One bar in each gripper jaw has to guide the jaw and also turn a pinion that keeps both jaws centred; 1,200 bars are needed a year. From its end in the jaw, it enters a 12.7 mm socket 17 mm deep, then a D-shaped recess, 12.4 mm in diameter and 3 mm deep, with a flat 4.63 mm from the axis on the pinion's side and corners of 2.6 mm radius, and an M6 screw pulls it in; the pinion, module 1.25 with 20 teeth at 20°, has its axis 17 mm to the side and moves from 74.15 mm (closed, facing a tooth gap) to 105.9 mm. Between its two 12.72 mm bushes only 63.9 to 116.2 mm is never covered, the far wiper ends at 156.7 mm when open, and the bar must end before 159.6 mm; it takes 40 N·m of bending at the near bush, from a pull parallel to the pinion's axis, and 546 N on a tooth.

The bar needs hard flanks, a hard running surface and a tough core, so it is stainless 420: turned, toothed, induction hardened and ground to 12.67 mm.

The pinion's pitch radius is 12.5 mm, so the pitch line lies 4.5 mm from the bar's axis. Thirteen gaps cover the travel and occupy about 64.6 to 115.1 mm, so in service no tooth edge enters a bush. At a gap the section has I of about 1,080 mm⁴. With 38 N·m left there, the stress is 223 MPa before notch effect.

The end in the jaw is an 11 mm stub with a flat, which sets the teeth square to the pinion. The teeth are cut from that flat and end as datum. A 30° ramp behind the stub lets a wiper slide on after the bar is in place. The M6 thread is 14 mm deep, within the socket. A length of 158 mm fills the far wiper when open.

The model, in build123d:

```python
"""Rack. A guide shaft with teeth. The tapped end is at Z = 0, the teeth look to +X."""

import math
from build123d import *

CLOSED_L = 170.9
JAW_T = 31.3
LEAD_IN = 0.3  # at the mouth of a fit
MOUTH = 0.2  # at the mouth of a tapped or plain hole
JAW_X = CLOSED_L / 2 - JAW_T  # inner face of a closed jaw
M6 = (6, 1.0, 5.0)
DRILL_POINT = 140
GUIDE_D = 12.7
SHAFT_D = GUIDE_D - 0.03
SHAFT_Z = 17
SHAFT_L, SHAFT_CHAMFER, SHAFT_CENTRE_D = 158, 0.8, 4
SHAFT_TAP, SHAFT_DRILL = 14, 17
SHAFT_SOCKET = 20
MODULE = 1.25
TEETH = 20
PRESSURE_ANGLE = 20
PITCH_R = MODULE * TEETH / 2
TOOTH_PITCH = math.pi * MODULE
RACK_MESH = JAW_X + SHAFT_SOCKET  # from its jaw end to the pinion, when closed
RACK_PITCH_LINE = SHAFT_Z - PITCH_R  # from its axis
RACK_FLAT = RACK_PITCH_LINE + MODULE
RACK_GAPS = [RACK_MESH + k * TOOTH_PITCH for k in range(-2, 11)]  # they stay between the bushes over the whole stroke
KEY_D, KEY_L, KEY_FLAT, KEY_RAMP = 11, 3.3, 4.6, 30  # a stub with a flat clocks the teeth in the jaw; the wiper climbs the ramp behind it
HANGING = (Align.CENTER, Align.CENTER, Align.MAX)


def point_length(d):
    """Length of a drill's point."""
    return d / 2 / math.tan(math.radians(DRILL_POINT / 2))


def on_face(outward, points):
    """Places on a face, with Z pointing out of it."""
    return [Plane(point, z_dir=outward).location for point in points]


def hole_shape(*steps):
    """A hole under Z = 0, revolved through (diameter, depth) steps."""
    corners = [(d / 2, -depth) for d, depth in steps]
    if steps[-1][0]:
        corners.append((0, corners[-1][1]))
    with BuildPart() as hole:
        with BuildSketch(Plane.XZ):
            with BuildLine():
                Polyline((0, 0), *corners, close=True)
            make_face()
        revolve(axis=Axis.Z)
    return hole.part


def tapped_hole(thread, tapped, drilled):
    d, _, core = thread
    return hole_shape((d + 2 * MOUTH, 0), (d, MOUTH), (d, tapped), (core, tapped), (core, drilled), (0, drilled + point_length(core)))


def rim(part, d, z):
    """The round edge of that diameter at that height."""
    return part.edges().filter_by(GeomType.CIRCLE).filter_by(lambda e: abs(2 * e.radius - d) < 1e-3 and abs(e.arc_center.Z - z) < 1e-3)


r, root = SHAFT_D / 2, RACK_PITCH_LINE - 1.25 * MODULE
flank = math.tan(math.radians(PRESSURE_ANGLE))
narrow, wide = (TOOTH_PITCH / 4 + (x - RACK_PITCH_LINE) * flank for x in (root, r + 1))
ramp = (r - KEY_D / 2) / math.tan(math.radians(KEY_RAMP))
with BuildPart() as rack:
    with BuildSketch(Plane.XZ):
        Polygon((0, 0), (KEY_D / 2, 0), (KEY_D / 2, KEY_L), (r, KEY_L + ramp), (r, SHAFT_L), (0, SHAFT_L), align=None)
    revolve(axis=Axis.Z)
    chamfer(rim(rack, KEY_D, 0), LEAD_IN)
    chamfer(rim(rack, SHAFT_D, SHAFT_L), SHAFT_CHAMFER)
    with Locations(on_face((0, 0, -1), [(0, 0, 0)])):
        add(tapped_hole(M6, SHAFT_TAP, SHAFT_DRILL), mode=Mode.SUBTRACT)
    with Locations((0, 0, SHAFT_L)):
        Cone(0, SHAFT_CENTRE_D / 2, SHAFT_CENTRE_D / 2, align=HANGING, mode=Mode.SUBTRACT)  # centre hole

    # The key's flat with its lead-in, the flat of the tooth tips, and the gaps
    with BuildSketch(Plane.XZ):
        Polygon((KEY_FLAT - LEAD_IN, 0), (r, 0), (r, KEY_L), (KEY_FLAT, KEY_L), (KEY_FLAT, LEAD_IN), align=None)
        with Locations((RACK_FLAT, RACK_GAPS[0])):
            Rectangle(r, RACK_GAPS[-1] - RACK_GAPS[0], align=Align.MIN)
        with Locations([(0, z) for z in RACK_GAPS]):
            Polygon((root, -narrow), (r + 1, -wide), (r + 1, wide), (root, narrow), align=None)
    extrude(amount=SHAFT_D, both=True, mode=Mode.SUBTRACT)

result = rack.part
```
